Carries a splash-proof servo's gears above, and its motor, sensor and board below. X from the case's middle, Z from its bottom; shafts on Y = 0.
- Cover above: seal face Z 24.2, inside 37.6 × 17.6 mm. Sleeve below: Z 21.5, inside 37 × 17 to X 6.5, then a 16.3 motor bore. Both 40 × 20 outside, sealed by 0.6 mm cords.
- Four 2 mm screws pass on 34.8 × 14.8, through corner blocks in cover and sleeve that reach up to 2.1 mm inward of the screws' centres.
- Steel pins, 1.5 mm: X 1, Z 19.9–35.9; X 10, Z 23.9–35.9.
- Output gear, bore 5.3 up to Z 29.5, X −10, from Z 25.2; 120 N sideways at Z 27.2.
- A 15.1 mm gear drops in at X 1, Z 21.8. It meets the motor's 3.9 mm pinion (top Z 23.0), over which a hollow gear turns, 15.1 outside from Z 23.1, 8.2 inside, hub from Z 26.7.
- Motor (16 mm, front edge bevelled 1 mm, pilot 6, X 10; 1.6 hole at Y 5.5; glued in) and sensor (pilot 5, shaft 3, X −10; 2 mm screws at Y ±6.3) seat at Z 20.3.
- Board top Z 8.3; 1.4 mm holes at (−13.6, 6.5), (−0.8, −6.5).
- 100,000 yearly.

So many seats in one piece, at this volume, call for injection moulding. PA6-GF30 is stiff enough to hold the shafts.

The flange between the seal faces is 2.7 mm thick. Each side has a groove 0.43 mm deep, which squeezes the cord 28%, and a lip that locates the neighbour.

The output gear runs on a hollow post of 5.24 mm, with 0.06 mm of play; the sensor's shaft passes through it. With 120 N acting 2.1 mm above the post's foot, bending is 252 N mm / 11.7 mm³, about 22 MPa.

A 6.9 mm hood covers the motor pinion and carries the short pin, inside the hollow gear. The recess for the 15.1 mm gear cuts into the hood, and through that opening pinion and gear mesh. The pin sockets are 0.015 mm tight.

Below, the motor's inner side is glued into a cradle across a 0.1 mm gap, a peg clocks it, and four posts reach down to the board. Two of them end in ridged pegs that bite into its holes.

CAD program (FreeCAD, mm):

```python
"""Gear deck."""

import math
import FreeCAD as App
import Part
from FreeCAD import Vector

LENGTH = 40
WIDTH = 20
CORNER_R = 1
DECK_Z = 21.5
SEAM_Z = 24.2
WALL = 1.2
CORE_DRAFT = 0.6
CORE_R = 0.4
LEAD_IN = 0.3
ROOM_L, ROOM_W = LENGTH - 2 * WALL, WIDTH - 2 * WALL
SPIGOT_H, TOP_PLAY, SLEEVE_PLAY = 0.7, 0.1, 0.3  # pilot lips and their play in top case and sleeve
TRAY_L, TRAY_W = ROOM_L - 1.8, ROOM_W - 1.8  # inside the deck's lip
SLEEVE_WALL, MOTOR_BORE_D, CHEEK_X = 1.5, 16.3, 6.5  # the sleeve closes round the motor from its cheeks on
BORE_L, BORE_W = LENGTH - 2 * SLEEVE_WALL, WIDTH - 2 * SLEEVE_WALL
SCREW_L = 34.8
SCREW_W = 14.8
CLEAR_D = 2.2
PILOT_D = 1.6
PORT_R = 2.1
SEAM_GROOVE_W = 0.85
SEAM_GROOVE_H = 0.43
SEAM_L, SEAM_W = ROOM_L - TOP_PLAY, ROOM_W - TOP_PLAY  # the grooves' inner wall
SEAM_R = (SEAM_W - SCREW_W) / 2
# pinion, wheel, module, face, shift, addendum, depth
STAGES = [(13, 59, 0.25, 1, 0.35, 1, 2.25), (11, 49, 0.3, 1.8, 0.35, 1, 2.25),
          (9, 36, 0.4, 3.4, 0.25, 0.9, 2), (10, 30, 0.55, 5.4, 0.25, 0.9, 2)]
CENTRES = [module * (pinion + wheel) / 2 for pinion, wheel, module, *_ in STAGES]
WHEEL_DS = [module * (wheel + 2 * (addendum - shift)) for _, wheel, module, _, shift, addendum, _ in STAGES]
FACES = [stage[3] for stage in STAGES]
OUTPUT_X = -10
CENTRE_X = OUTPUT_X + CENTRES[3]
SECOND_X = CENTRE_X + CENTRES[1]
MOTOR_X = CENTRE_X + CENTRES[0]
END_PLAY, STACK_PLAY, WHEEL_GAP = 0.1, 0.08, 0.3  # at each end of a gear; of the two on the centre pin; between wheels
FIRST_Z = DECK_Z + WHEEL_GAP
SECOND_Z = FIRST_Z + FACES[0] + WHEEL_GAP
OUTPUT_Z = SECOND_Z + FACES[1] + WHEEL_GAP
PIN_D, PIN_PRESS, PIN_BOSS_D, PIN_LEAD_IN = 1.5, 0.015, 3.4, 0.15  # each pin is pressed into the deck, and snug in the top case
PIN_TOP_Z = 35.9
CENTRE_PIN_L = 16
SECOND_PIN_L = 12
CRUSH = 0.06
FLOOR_Z, FLOOR_TOP_Z, RECESS_D = 20.3, 22.7, WHEEL_DS[0] + 0.3
POST_BORE, POST_PLAY, POST_TOP_Z, HUB_D = 5.3, 0.06, 29.2, 7.6  # more play than on the pins, since post and bore are both moulded
POST_D = POST_BORE - POST_PLAY
POT_BOSS_D, POT_BOSS_Z, POT_SEAT_Z = 4, 24.4, 21.2
HOOD_D, HOOD_ROOF_Z, HOOD_T, HOOD_BORES, HOOD_PIN_Z = 6.9, 23.3, 1, (4.7, 4.5), 26.6
CRADLE_H, CRADLE_ANGLE, GLUE_GAP = 6, 110, 0.1
MOTOR_PILOT_PLAY, POT_PILOT_PLAY = 0.04, 0.1
BOARD_POST_D, PEG_HOLE_D, PEG_L, PEG_RIDGES = 2.6, 1.4, 1.4, 6
BOARD_POSTS = [(x, y) for x in (-13.6, -0.8) for y in (-6.5, 6.5)]
BOARD_PEGS = BOARD_POSTS[1:3]
MOTOR_D = 16
MOTOR_SHOULDER = 1
MOTOR_BOSS_D = 6
MOTOR_PEG_R = 5.5
MOTOR_PEG_D = 1.6
POT_EAR_Y = 6.3
POT_PILOT_D = 5
POT_SHAFT_D = 3
BOARD_Z = 7.5
BOARD_T = 0.8
SCREWS = [(i * SCREW_L / 2, j * SCREW_W / 2) for i in (-1, 1) for j in (-1, 1)]


def up(height):
    return Vector(0, 0, height)


def polar(radius, degrees):
    return radius * math.cos(math.radians(degrees)), radius * math.sin(math.radians(degrees))


def edges_at(shape, z):
    return [e for e in shape.Edges if abs(e.CenterOfMass.z - z) < 0.01]


def sector(inner, outer, start, end, z, x=0, inset=0):
    """The outline of a part of a ring about (x, 0), between two angles, with all its sides moved in by `inset`."""
    def arc(radius, first, last):
        trim = math.degrees(math.asin(inset / radius))
        angles = (first + trim, (first + last) / 2, last - trim)
        return [Vector(x + px, py, z) for px, py in (polar(radius, angle) for angle in angles)]

    a = arc(inner + inset, start, end)
    b = arc(outer - inset, start, end)
    return Part.Wire([
        Part.Arc(a[0], a[1], a[2]).toShape(),
        Part.LineSegment(a[2], b[2]).toShape(),
        Part.Arc(b[2], b[1], b[0]).toShape(),
        Part.LineSegment(b[0], a[0]).toShape(),
    ])


def rounded_face(corners, z):
    """A face with right-angled corners, from (x, y, radius) of each."""
    points = [Vector(x, y, z) for x, y, _ in corners]
    edges = []
    for i, (_, _, radius) in enumerate(corners):
        following = (i + 1) % len(corners)
        point = points[i]
        back = (points[i - 1] - point).normalize()
        ahead = (points[following] - point).normalize()
        if radius:
            middle = point + (back + ahead) * (radius * (1 - math.sqrt(0.5)))
            edges.append(Part.Arc(point + back * radius, middle, point + ahead * radius).toShape())
        edges.append(Part.LineSegment(point + ahead * radius, points[following] - ahead * corners[following][2]).toShape())
    return Part.Face(Part.Wire(edges))


def rounded_rectangle(length, width, radius, z):
    x, y = length / 2, width / 2
    return rounded_face([(x, y, radius), (-x, y, radius), (-x, -y, radius), (x, -y, radius)], z)


def clear_of_corners(length, width, reach, radius, z, tip_r=0):
    """A rectangle without the four corners of the case, each reaching so far past its screw."""
    x, y = SCREW_L / 2 - reach, SCREW_W / 2 - reach
    quarter = [(length / 2, y, tip_r), (x, y, radius), (x, width / 2, tip_r)]
    corners = []
    for i, j in ((1, 1), (-1, 1), (-1, -1), (1, -1)):
        corners += [(i * px, j * py, r) for px, py, r in (quarter if i == j else quarter[::-1])]
    return rounded_face(corners, z)


def seam_groove(z, height):
    outer = rounded_rectangle(SEAM_L + 2 * SEAM_GROOVE_W, SEAM_W + 2 * SEAM_GROOVE_W, SEAM_R + SEAM_GROOVE_W, z)
    inner = rounded_rectangle(SEAM_L, SEAM_W, SEAM_R, z)
    return outer.extrude(up(height)).cut(inner.extrude(up(height)))


def spigot_outline(length, width, play, z):
    """What enters a room of the sleeve or the top case, clear of its corners."""
    return clear_of_corners(length - play, width - play, PORT_R + play / 2, 0.6, z)


def sleeve_spigot():
    """What enters the sleeve: beside the motor, up to the cheeks, and the motor's bore."""
    height = DECK_Z - FLOOR_Z
    spigot = spigot_outline(BORE_L, BORE_W, SLEEVE_PLAY, FLOOR_Z).extrude(up(height))
    spigot = spigot.cut(Part.makeBox(WIDTH, WIDTH, height + 2, Vector(CHEEK_X - SLEEVE_PLAY / 2, -WIDTH / 2, FLOOR_Z - 1)))
    disc = Part.makeCylinder((MOTOR_BORE_D - SLEEVE_PLAY) / 2, height, Vector(MOTOR_X, 0, FLOOR_Z))
    disc = disc.rotated(Vector(MOTOR_X, 0, 0), Vector(0, 0, 1), 180)  # its seam lies inside the spigot
    return spigot.fuse(disc).removeSplitter()


def knurl(root_d, crest_d, ridges, x, y, z):
    points = []
    for k in range(2 * ridges):
        px, py = polar((crest_d, root_d)[k % 2] / 2, 180 * k / ridges)
        points.append(Vector(x + px, y + py, z))
    return Part.Face(Part.makePolygon(points + points[:1]))


def turned(points, x=0, y=0):
    """A solid of revolution about the upright through (x, y), from (diameter, z) pairs."""
    profile = [(0, points[0][1])] + list(points) + [(0, points[-1][1])]
    corners = [Vector(x + d / 2, y, z) for d, z in profile]
    face = Part.Face(Part.makePolygon(corners + corners[:1]))
    return face.revolve(Vector(x, y, 0), Vector(0, 0, 1), 360)


def socket(d, mouth_z, end_z, x=0, y=0, lead=LEAD_IN):
    """A hole with a lead-in at its mouth."""
    return turned([(d + 2 * lead, mouth_z), (d, mouth_z + math.copysign(lead, end_z - mouth_z)), (d, end_z)], x, y)


def pinion_room():
    # the bore under the deck's hood, in which the motor pinion turns
    return turned([(HOOD_BORES[0], DECK_Z), (HOOD_BORES[1], HOOD_ROOF_Z)], MOTOR_X)


def board_peg(x, y):
    # a pointed peg whose ridges bite into the board's hole
    foot_z, crest_d = BOARD_Z + BOARD_T, PEG_HOLE_D + 2 * CRUSH
    peg = knurl(PEG_HOLE_D - 0.2, crest_d, PEG_RIDGES, x, y, foot_z).extrude(up(-PEG_L))
    return peg.common(turned([(crest_d - 0.7, foot_z - PEG_L), (crest_d + 0.1, BOARD_Z), (crest_d + 0.1, foot_z)], x, y))


cradle_r = MOTOR_D / 2 + GLUE_GAP
deck = rounded_rectangle(LENGTH, WIDTH, CORNER_R, DECK_Z).extrude(up(SEAM_Z - DECK_Z))
# a pilot and a ring groove on each side
top_pilot = spigot_outline(ROOM_L, ROOM_W, TOP_PLAY, SEAM_Z).extrude(up(SPIGOT_H))
top_pilot = top_pilot.makeChamfer(LEAD_IN, edges_at(top_pilot, SEAM_Z + SPIGOT_H))
sleeve_pilot = sleeve_spigot()
sleeve_pilot = sleeve_pilot.makeChamfer(LEAD_IN, edges_at(sleeve_pilot, FLOOR_Z))
deck = deck.fuse([top_pilot, sleeve_pilot]).removeSplitter()
deck = deck.cut(seam_groove(SEAM_Z, -SEAM_GROOVE_H))
deck = deck.cut(seam_groove(DECK_Z, SEAM_GROOVE_H))
# gear tray
tray = clear_of_corners(TRAY_L, TRAY_W, PORT_R, 1.6, SEAM_Z + SPIGOT_H, 0.6)
tray = tray.extrude(up(FLOOR_TOP_Z - SEAM_Z - SPIGOT_H))
tray = tray.makeFillet(CORE_R, edges_at(tray, FLOOR_TOP_Z))
deck = deck.cut(tray).removeSplitter()
# thrust collar, screw bosses, and the hood with the second pin's boss, all cleared so that the first gear drops straight in
bosses = [turned([(HUB_D + 0.1, FLOOR_TOP_Z), (HUB_D, OUTPUT_Z - END_PLAY)], OUTPUT_X)]
for side in (-1, 1):
    bosses.append(turned([(POT_BOSS_D + 0.1, FLOOR_TOP_Z - CORE_R), (POT_BOSS_D, POT_BOSS_Z)], OUTPUT_X, side * POT_EAR_Y))
bosses.append(turned([(HOOD_D + 0.1, FLOOR_TOP_Z), (HOOD_D, HOOD_ROOF_Z + HOOD_T)], MOTOR_X))
bosses.append(turned([(PIN_BOSS_D + 0.1, HOOD_ROOF_Z), (PIN_BOSS_D, HOOD_PIN_Z)], SECOND_X))
for boss in bosses:
    deck = deck.fuse(boss).removeSplitter()
deck = deck.cut(turned([(RECESS_D - 0.04, DECK_Z), (RECESS_D + 0.06, HOOD_PIN_Z)], CENTRE_X)).removeSplitter()
# output post and the centre pin's boss
deck = deck.fuse(turned([(POST_D, FLOOR_TOP_Z), (POST_D, POST_TOP_Z - LEAD_IN), (POST_D - 2 * LEAD_IN, POST_TOP_Z)], OUTPUT_X)).removeSplitter()
deck = deck.fuse(turned([(PIN_BOSS_D, DECK_Z), (PIN_BOSS_D - 0.1, FIRST_Z - STACK_PLAY)], CENTRE_X)).removeSplitter()
# underside: the cradle that shuts the sleeve's motor bore, the foot of the centre pin's boss and the motor's peg
ring = (cradle_r, cradle_r + WALL, 180 - CRADLE_ANGLE / 2, 180 + CRADLE_ANGLE / 2)
cradle = Part.makeLoft([
    sector(*ring, FLOOR_Z, MOTOR_X),
    sector(*ring, FLOOR_Z - CRADLE_H, MOTOR_X, CRADLE_H * math.tan(math.radians(CORE_DRAFT))),
], True, True)
deck = deck.fuse(cradle).removeSplitter()
deck = deck.fuse(turned([(PIN_BOSS_D - 0.3, FLOOR_Z - MOTOR_SHOULDER), (PIN_BOSS_D - 0.2, FLOOR_Z)], CENTRE_X)).removeSplitter()
deck = deck.cut(turned([(2 * cradle_r + 0.1, FLOOR_Z - MOTOR_SHOULDER), (2 * (cradle_r - MOTOR_SHOULDER) + 0.1, FLOOR_Z)], MOTOR_X)).removeSplitter()
deck = deck.fuse(turned([(MOTOR_PEG_D - 0.5, FLOOR_Z - 0.9), (MOTOR_PEG_D - 0.2, FLOOR_Z - 0.6), (MOTOR_PEG_D - 0.2, FLOOR_Z)], MOTOR_X, MOTOR_PEG_R)).removeSplitter()
# posts that carry the board, two of them with pegs
for x, y in BOARD_POSTS:
    deck = deck.fuse(turned([(BOARD_POST_D - 0.3, BOARD_Z + BOARD_T), (BOARD_POST_D, FLOOR_Z)], x, y)).removeSplitter()
deck = deck.fuse([board_peg(x, y) for x, y in BOARD_PEGS]).removeSplitter()
# seats of motor, potentiometer and pins, and the screws' holes
holes = [
    socket(MOTOR_BOSS_D + MOTOR_PILOT_PLAY, FLOOR_Z, DECK_Z, MOTOR_X, lead=0.2),
    pinion_room(),
    socket(POT_PILOT_D + POT_PILOT_PLAY, FLOOR_Z, POT_SEAT_Z, OUTPUT_X),
    turned([(POT_SHAFT_D + 0.3, POT_SEAT_Z), (POT_SHAFT_D + 0.45, POST_TOP_Z)], OUTPUT_X),
]
for x, mouth_z, length in ((CENTRE_X, FIRST_Z - STACK_PLAY, CENTRE_PIN_L), (SECOND_X, HOOD_PIN_Z, SECOND_PIN_L)):
    holes.append(socket(PIN_D - PIN_PRESS, mouth_z, PIN_TOP_Z - length, x, lead=PIN_LEAD_IN))
for side in (-1, 1):
    holes.append(socket(PILOT_D, FLOOR_Z, POT_BOSS_Z, OUTPUT_X, side * POT_EAR_Y))
for x, y in SCREWS:
    holes.append(Part.makeCylinder(CLEAR_D / 2, POST_TOP_Z - FLOOR_Z, Vector(x, y, FLOOR_Z)))
for hole in holes:
    deck = deck.cut(hole)

result = deck.removeSplitter()
Part.show(result)
```
